- Datum: the stator's rear face; distances run rearward, angles from the top, clockwise seen from the rear.
- Job: rear housing of a servo motor, between stator and cable housing; it also holds the encoder.
- Stator 84.96 mm across, rotor gap 0.14 mm. Four M4 tie screws on radius 40 from 57°; 2.5 mm dowel, radius 39, 192°.
- Bearing 12 × 32 × 10, front face at 11 mm, 174 N. It floats endways on a spring washer 1.6 mm high (26.4 mm inside), with a 32 × 1.5 O-ring round it.
- A winding board at 11 to 12.6 mm has a 42 mm bore. Its plug, 16 mm wide, spans radius 24.6 to 33.2 at -10.5° and reaches 30 mm.
- Encoder board 69.8 mm across at 35 mm; three M3 screws, radius 28.5, from 75°.
- Cable housing at 41 mm: spigot 69.96 × 2 mm, four M4 screws on radius 39 from 45°, 2.5 mm dowel at 180°.
- Brake torque through it: 11 N m.
- 2,000 a year.

This housing has two rooms, so I put a 3 mm web across it at 23 to 26 mm and die-cast it in A380, with the die's halves forming one room each.

The bearing's boss, 39 mm across, stands forward from the web through the winding board's bore. Its 32 mm seat and the 85 mm stator recess open to the same side and are turned in one chucking, which the rotor gap needs. The seat's floor at 22.6 mm leaves the washer its 1.6 mm. The O-ring groove, 34.5 mm across, squeezes the cord by 0.25 mm on the outer ring.

A 20 × 14 mm window in the web lets the plug through. At the rear, one 70 mm bore cut into the four screw bosses centres both the encoder board and the next housing's spigot. Three bosses faced at 35 mm carry the board.

If the clamping slipped, 11 N m on a dowel at 39 mm would be 282 N, or 57 MPa in shear.

The model, in FreeCAD:

```python
"""Rear bell.

z = 0 is the stator's rear face and z points forward, so the brief's distances are -z here; x points to the top, and angles turn toward y.
STACK_FRONT, STACK_REAR, REAR_BEARING_END and the constants ending in _AT are z from the motor's front flange face instead.
"""

from math import cos, radians, sin, tan
import FreeCAD as App
import Part
from FreeCAD import Vector

STACK_FRONT, STACK_LENGTH = -28, 80
STACK_REAR = STACK_FRONT - STACK_LENGTH
REAR_BELL_LENGTH = 41
FLANGE = 86
BELL_D = 94
LIP_H = 2
LIP_NOTCH = 26
REAR_RIM_EDGE = 2
CAVITY_D, CAVITY_FLATS, BELL_WALL, FLOOR_BLEND = 83, 79.6, 3, 1.2
DRAFT_OUT, DRAFT_IN, DRAFT_PIN, CAST_STOCK = 0.8, 1.5, 2, 0.5
TIE_R = 40
TIE_A = 57
TIE_BOSS = 8.4
TIE_TAPPED = 12
TAP_CORE = 3.2
TIE_RELIEF = 6
M4_CORE = 3.3
LEAD_IN = 0.5
REAR_BOSS_D, REAR_BOSS_END, REAR_HOLE, WEB_FRONT = 39, -9, 25, -23
WEB_REAR = WEB_FRONT - BELL_WALL
WINDOW_R, WINDOW_LONG, WINDOW_WIDE, WINDOW_CORNER = 29, 20, 14, 3  # for the phase plug and its latch
DOWEL_D = 2.5
DOWEL_SEAT = 5.5
DOWEL_GRIP = 0.02
DOWEL_BOSS = 5.5
DOWEL_R, STACK_DOWEL_A, RING_DOWEL_A = 39, TIE_A + 135, 180  # they clock each section to the next
REAR_BEARING = (12, 32, 18.4, 10)
REAR_BEARING_AT = -119
REAR_BEARING_END = REAR_BEARING_AT - REAR_BEARING[3]
WAVE_HIGH = 1.6
O_RING_GROOVE = 34.5
O_RING_SLOT = 2.15
O_RING_AT = (REAR_BEARING_AT + REAR_BEARING_END) / 2
STATOR_D = 85
POLES = 8
POLE_PITCH = 360 / POLES
PHASE_PLUG_A = TIE_A - 1.5 * POLE_PITCH
ENCODER_BOARD_AT = -143
BOARD_SCREW_R = 28.5
BOARD_SCREW_A = 75
BOARD_BOSS_D = 6.2
BOARD_TAPPED = 8
BOARD_SCREWS = [(BOARD_SCREW_R, BOARD_SCREW_A + 120 * k) for k in range(3)]
SPIGOT_D = 70
RING_SCREW_R = 39
RING_BOSS = 9.4
RING_TAPPED = 11.5
Z_AXIS = Vector(0, 0, 1)


def polar(r, angle):
    return r * cos(radians(angle)), r * sin(radians(angle))


def circle_of(r, first, count):
    return [polar(r, first + 360 * k / count) for k in range(count)]


def slope(angle, length):
    return length * tan(radians(angle))


def half_section(points):
    """A face to revolve, from (radius, z) corners."""
    corners = [Vector(r, 0, z) for r, z in points]
    return Part.Face(Part.makePolygon(corners + corners[:1]))


TIES = circle_of(TIE_R, TIE_A, 4)
RING_SCREWS = circle_of(RING_SCREW_R, 45, 4)
STACK_DOWEL, RING_DOWEL = (polar(DOWEL_R, a) for a in (STACK_DOWEL_A, RING_DOWEL_A))
DOWEL_FIT = DOWEL_D - DOWEL_GRIP


def bell_lips(bore):
    lips = Part.makeCylinder(BELL_D / 2, LIP_H)
    lips = lips.common(Part.makeBox(FLANGE, FLANGE, LIP_H, Vector(-FLANGE / 2, -FLANGE / 2, 0)))
    lips = lips.cut(Part.makeCylinder(bore / 2, LIP_H))
    lips = lips.cut(Part.makeBox(2 * FLANGE, LIP_NOTCH, LIP_H, Vector(-FLANGE, -LIP_NOTCH / 2, 0)))
    return lips.cut(Part.makeBox(LIP_NOTCH, 2 * FLANGE, LIP_H, Vector(-LIP_NOTCH / 2, -FLANGE, 0)))


def flatted_round(d, flats, start, end, draft):
    """A round with four flats, of full size at z = start, which narrows by draft toward z = end."""
    squares = []
    for half, z in ((flats / 2, start), (flats / 2 - slope(draft, abs(end - start)), end)):
        squares.append(Part.makePolygon([Vector(x * half, y * half, z)
                                         for x, y in ((-1, -1), (1, -1), (1, 1), (-1, 1), (-1, -1))]))
    return Part.makeLoft(squares, True, True).common(drafted([(0, 0)], d, start, end, -draft))


def bell_room(mouth, floor):
    """A bell's hollow follows its outside, from z = mouth to z = floor."""
    room = flatted_round(CAVITY_D, CAVITY_FLATS, mouth, floor, DRAFT_IN)
    return room.makeFillet(FLOOR_BLEND, [e for e in room.Edges if abs(e.CenterOfMass.z - floor) < 0.01])


def drafted(places, d, start, end, draft):
    """Cones of diameter d at z = start, which widen by draft toward z = end."""
    radii = (d / 2, d / 2 + slope(draft, abs(end - start)))
    low, high = radii if start < end else radii[::-1]
    return Part.makeCompound([Part.makeCone(low, high, abs(end - start), Vector(x, y, min(start, end)))
                              for x, y in places])


def inner_bosses(places, d, tip, root):
    """Bosses that stand on a bell's floor or against its wall."""
    limit = Part.makeCylinder(CAVITY_D / 2 + 0.4, 4 * REAR_BELL_LENGTH, Vector(0, 0, -2 * REAR_BELL_LENGTH))
    return drafted(places, d, tip, root, DRAFT_IN).common(limit)


def rounded_rectangle(width, length, corner, z):
    x, y = width / 2 - corner, length / 2 - corner
    arcs = [Part.makeCircle(corner, Vector(cx, cy, z), Z_AXIS, 90 * k, 90 * k + 90)
            for k, (cx, cy) in enumerate(((x, y), (-x, y), (-x, -y), (x, -y)))]
    edges = []
    for arc, following in zip(arcs, arcs[1:] + arcs[:1]):
        edges += [arc, Part.makeLine(arc.Vertexes[-1].Point, following.Vertexes[0].Point)]
    return Part.Wire(edges)


def stack_seat():
    """The recess in the lips, from their ends to the shoulder at z = 0."""
    r = STATOR_D / 2
    return [(r + 0.3, LIP_H), (r, LIP_H - 0.3), (r, 0), (TIE_R - TIE_BOSS, 0)]


REAR_SEAT_FLOOR = REAR_BEARING_END - WAVE_HIGH - STACK_REAR
BOARD_SEAT = ENCODER_BOARD_AT - STACK_REAR
REAR_PINS_MEET = (WEB_FRONT - REAR_BELL_LENGTH) / 2


def rear_bell_casting():
    """As it leaves the die, which parts at the stack's shoulder, z = 0."""
    end, rim = -REAR_BELL_LENGTH - CAST_STOCK, STATOR_D / 2 - CAST_STOCK
    seat = REAR_BEARING[1] / 2 - CAST_STOCK
    bell = flatted_round(BELL_D, FLANGE, 0, end, DRAFT_OUT)
    bell = bell.makeFillet(REAR_RIM_EDGE, [e for e in bell.Edges if abs(e.CenterOfMass.z - end) < 0.01])
    bell = bell.fuse(Part.makeCylinder(rim, CAST_STOCK))
    bell = bell.fuse(bell_lips(2 * rim)).removeSplitter()
    # winding side and encoder side of the web
    bell = bell.cut(bell_room(CAST_STOCK, WEB_FRONT))
    bell = bell.cut(bell_room(end, WEB_REAR))
    bell = bell.fuse(inner_bosses([(0, 0)], REAR_BOSS_D, REAR_BOSS_END, WEB_FRONT - 1)).removeSplitter()
    foot = Vector(0, 0, WEB_FRONT)
    bell = bell.makeFillet(FLOOR_BLEND, [e for e in bell.Edges if e.CenterOfMass.distanceToPoint(foot) < 0.01])
    for bosses in (
        inner_bosses(TIES, TIE_BOSS, CAST_STOCK, WEB_FRONT - 1),
        inner_bosses(RING_SCREWS, RING_BOSS, end, WEB_REAR + 1),
        inner_bosses([STACK_DOWEL], DOWEL_BOSS, CAST_STOCK, WEB_FRONT - 1),
        inner_bosses([RING_DOWEL], DOWEL_BOSS, end, WEB_REAR + 1),
        inner_bosses([polar(*place) for place in BOARD_SCREWS], BOARD_BOSS_D, BOARD_SEAT - CAST_STOCK, WEB_REAR + 1),
    ):
        bell = bell.fuse(bosses).removeSplitter()
    seat_floor, hole = REAR_SEAT_FLOOR + CAST_STOCK, REAR_HOLE / 2 - CAST_STOCK
    section = half_section([(0, WEB_REAR), (hole, WEB_REAR), (hole + 0.1, seat_floor),
                            (seat - slope(DRAFT_IN, REAR_BOSS_END - seat_floor), seat_floor),
                            (seat, REAR_BOSS_END), (0, REAR_BOSS_END)])
    bell = bell.cut(section.revolve(Vector(), Z_AXIS, 360))
    shrunk = slope(DRAFT_IN, BELL_WALL + FLOOR_BLEND)
    window = Part.makeLoft([
        rounded_rectangle(WINDOW_WIDE - 2 * shrunk, WINDOW_LONG - 2 * shrunk, WINDOW_CORNER - shrunk, WEB_REAR),
        rounded_rectangle(WINDOW_WIDE, WINDOW_LONG, WINDOW_CORNER, WEB_FRONT + FLOOR_BLEND),
    ], True, True)
    window.translate(Vector(WINDOW_R, 0, 0))
    window.rotate(Vector(), Z_AXIS, PHASE_PLUG_A)
    bell = bell.cut(window)
    # the screws' bosses are cored from both sides
    bell = bell.cut(drafted(TIES, TAP_CORE, CAST_STOCK, -TIE_TAPPED, -DRAFT_IN))
    bell = bell.cut(drafted(TIES, TIE_RELIEF, end, -TIE_TAPPED, -DRAFT_IN))
    for mouth in (end, WEB_FRONT + FLOOR_BLEND):
        bell = bell.cut(drafted(RING_SCREWS, TAP_CORE - 0.7, REAR_PINS_MEET, mouth, DRAFT_PIN))
    return bell


def rear_seat_profile():
    seat = REAR_BEARING[1] / 2
    return [(seat + LEAD_IN, REAR_BOSS_END), (seat, REAR_BOSS_END - LEAD_IN), (seat, REAR_SEAT_FLOOR), (REAR_HOLE / 2 - 0.5, REAR_SEAT_FLOOR)]


def spigot_seat_profile():
    """The four bosses are bored for the ring's spigot and the board's rim, and the board's bosses faced."""
    r, end = SPIGOT_D / 2, -REAR_BELL_LENGTH
    return [(r + LEAD_IN, end), (r, end + LEAD_IN), (r, BOARD_SEAT), (REAR_BOSS_D / 2, BOARD_SEAT)]


end = -REAR_BELL_LENGTH
bell = rear_bell_casting()
for profile in (stack_seat(), rear_seat_profile(), spigot_seat_profile()):
    section = half_section([*profile, (profile[-1][0], profile[0][1])])
    bell = bell.cut(section.revolve(Vector(), Z_AXIS, 360))
bell = bell.cut(Part.makeCylinder(REAR_HOLE / 2, REAR_BELL_LENGTH, Vector(0, 0, end)))
bell = bell.cut(Part.makeCylinder(O_RING_GROOVE / 2, O_RING_SLOT, Vector(0, 0, O_RING_AT - STACK_REAR - O_RING_SLOT / 2)))
bell = bell.cut(Part.makeCylinder(BELL_D, 1, Vector(0, 0, end - 1)))
for x, y in TIES:
    bell = bell.cut(Part.makeCylinder(2, TIE_TAPPED, Vector(x, y, -TIE_TAPPED)))  # M4
for x, y in RING_SCREWS:
    bell = bell.cut(Part.makeCylinder(2, RING_TAPPED, Vector(x, y, end)))  # M4
    bell = bell.cut(Part.makeCylinder(M4_CORE / 2, WEB_FRONT + FLOOR_BLEND - end, Vector(x, y, end)))
for place in BOARD_SCREWS:
    bell = bell.cut(Part.makeCylinder(1.5, BOARD_TAPPED, Vector(*polar(*place), BOARD_SEAT)))  # M3
for place in ((*RING_DOWEL, end), (*STACK_DOWEL, -DOWEL_SEAT)):
    bell = bell.cut(Part.makeCylinder(DOWEL_FIT / 2, DOWEL_SEAT, Vector(*place)))

result = bell.removeSplitter()
Part.show(result)
```
